- The job: hold the front axle of a toy buggy under its deck, and a sloping hood above. One stands on each side.
- Measure from the top of the 2 mm deck (h = 0) and from the rear axle (x = 0).
- Front axle: plain 2 mm steel at x = 63, h = -7; the deck has an opening 11.1 x 2.2 centred there. It turns at up to 2,240 rpm and loads the hole with about 1.1 N.
- From below, 2 x 6 screws come through the deck at x = 54.5 and 71.5.
- Hood: 2 mm thick, falling forward by 22°; its underside passes x = 64.5, h = 10, where a 2 x 6 screw enters square to it. From 5 mm ahead of that screw the hood is narrower and passes inside the wall.
- Free length on the deck: x = 28 to 93.
- Indoor toy; 60,000 pieces a year.

All the interfaces lie in one upright plane, so a laser-cut piece of 2 mm plywood meets them without separate bearings or nuts.

The lug is 11 mm wide and reaches 10.5 mm below the deck's top, with a 2.2 mm hole for the axle. Its lower corners are rounded to 5 mm, which leads it into the deck.

The top edge follows the hood's 22°. Five millimetres ahead of the screw it steps up by 2 mm, the hood's thickness. The hood's shoulder rests against this step, and the wall runs on flush with it down to a nose 1 mm high.

Screws cut into 1.5 mm slits. The upper slit comes down over the lug, between the two lower ones, so they stay about 7 mm apart. A triangular window behind it has its upper edge parallel to the hood.

CAD program (OpenSCAD, mm):

```openscad
// Front wall, drawn lying flat: X runs forward from the rear axle, Y is the height h above the deck's top, and Z is the thickness.

$fn = 96;

PLY = 2;                    // basswood plywood
WHEELBASE = 63;
AXLE_DROP = 7;              // axles below the deck
LONG_SCREW = 6;
PILOT = 1.5;                // slits and pilot holes, 0.75 d
TIP_ROOM = 0.6;
AXLE_HOLE_D = 2.2;
LUG_W = 11;                 // the lugs go through the chassis and carry the axles
LUG_BELOW = 3.5;
LUG_R = 5;
SLIT_OFFSET = 8.5;          // screws before and behind each lug
HOOD_SEAT = [64.5, 10];     // under the hood's screw
HOOD_SLOPE = 22;
FRONT_WALL_HEEL = 35;
FRONT_WALL_NOSE = 92;
HOOD_LAND = -25.5;          // along the hood, from its screw
HOOD_STEP = 5;
FRONT_WALL_WINDOW = [[42, 8.5], [57, 8.5], [43.5, 14]];     // its upper edge lies under the hood

// A point of a wall, measured from a plate's seat along and square to that plate.
function sloped(seat, slope, along, above = 0) =
    seat + along * [cos(slope), -sin(slope)] + above * [sin(slope), cos(slope)];

// The slit for a screw that comes up through the chassis.
module lower_slit(length) {
    translate([-PILOT / 2, -PLY])
        square([PILOT, length + TIP_ROOM]);
}

// The slit for a screw that comes down through a sloping plate.
module upper_slit(seat, slope) {
    depth = LONG_SCREW + TIP_ROOM;
    translate(seat)
        rotate(-slope)
            translate([-PILOT / 2, PLY - depth])
                square([PILOT, depth]);
}

module axle_lug() {
    straight = AXLE_DROP + LUG_BELOW - LUG_R;
    difference() {
        hull() {
            translate([-LUG_W / 2, -straight])
                square([LUG_W, straight]);
            for (side = [-1, 1])
                translate([side * (LUG_W / 2 - LUG_R), -straight])
                    circle(LUG_R);
        }
        translate([0, -AXLE_DROP])
            circle(d = AXLE_HOLE_D);
    }
}

top = [
    sloped(HOOD_SEAT, HOOD_SLOPE, HOOD_LAND),
    sloped(HOOD_SEAT, HOOD_SLOPE, HOOD_STEP),
    sloped(HOOD_SEAT, HOOD_SLOPE, HOOD_STEP, PLY)
];
nose_h = top[2][1] - (FRONT_WALL_NOSE - top[2][0]) * tan(HOOD_SLOPE);

linear_extrude(PLY) {
    difference() {
        polygon(concat(
            [[FRONT_WALL_HEEL, 0]],
            top,
            [[FRONT_WALL_NOSE, nose_h], [FRONT_WALL_NOSE, 0]]
        ));
        polygon(FRONT_WALL_WINDOW);
        upper_slit(HOOD_SEAT, HOOD_SLOPE);
        for (side = [-1, 1])
            translate([WHEELBASE + side * SLIT_OFFSET, 0])
                lower_slit(LONG_SCREW);
    }
    translate([WHEELBASE, 0])
        axle_lug();
}
```
